In a cleaning pen, a woven ribbon 3.4 mm wide and 0.12 thick makes a half turn round this roller and pulls with up to 5 N in each run, dry and without grease. The roller turns on an upright acetal axle 2 mm in diameter; measured from the ribbon's middle, the axle's shoulder lies 2.6 mm below and its free end 3.4 above, and the housing's roof is 6 above. Nothing else may hold it on the axle, the ribbon must stay level, and 50,000 a year are wanted.

PA6 runs dry on an acetal axle. The two runs press with 10 N on a bearing 2 x 6 mm, only 0.8 MPa.

The ribbon runs on a face 4 mm in diameter between two 5 mm flanges. These are 3.6 mm apart at the face, so the ribbon has 0.1 mm a side, and their sloped inner sides guide a wandering edge back.

The hub carries on upwards to 5.7 mm above the ribbon's middle. The roller can therefore rise only 0.3 mm before it meets the roof, and stays on its axle without a clip. The bore is 2.2 mm with a slight draft.

The flanges rule out a mould that opens along the axis, so the roller is parted along it, with a side core for the bore. The gate is on the hub, where it can't snag the ribbon.

The part in FreeCAD (millimetres):

```python
"""Feed roller. Its flanges keep the ribbon level, and its long hub, under the roof, keeps it on its axle"""

import math

import FreeCAD as App
import Part
from FreeCAD import Vector

FINE = 0.6
PLAY = 0.2
FIT = 0.1
POST_TOP = 5.7
RIBBON_W = 3.4
GROOVE_W = RIBBON_W + 2 * FIT
ROLLER_R = 2
ROLLER_FLANGE_R = 2.5
ROLLER_Z = -GROOVE_W / 2 - 0.8
AXLE_R = 1


def roller_bore():
    height = POST_TOP - ROLLER_Z
    bottom_r = AXLE_R + FIT
    top_r = bottom_r - height * math.tan(math.radians(FINE))
    return Part.makeCone(bottom_r, top_r, height, Vector(0, 0, ROLLER_Z))


edge, rim = GROOVE_W / 2, GROOVE_W / 2 + PLAY
points = [
    (0, ROLLER_Z), (ROLLER_FLANGE_R, ROLLER_Z), (ROLLER_FLANGE_R, -rim), (ROLLER_R, -edge), (ROLLER_R, edge), (ROLLER_FLANGE_R, rim),
    (ROLLER_FLANGE_R, -ROLLER_Z), (ROLLER_R, -ROLLER_Z), (ROLLER_R - FIT, POST_TOP), (0, POST_TOP),
]
profile = Part.Face(Part.makePolygon([Vector(x, 0, z) for x, z in points + points[:1]]))
roller = profile.revolve(Vector(0, 0, 0), Vector(0, 0, 1), 360).cut(roller_bore())

result = roller
Part.show(result)
```
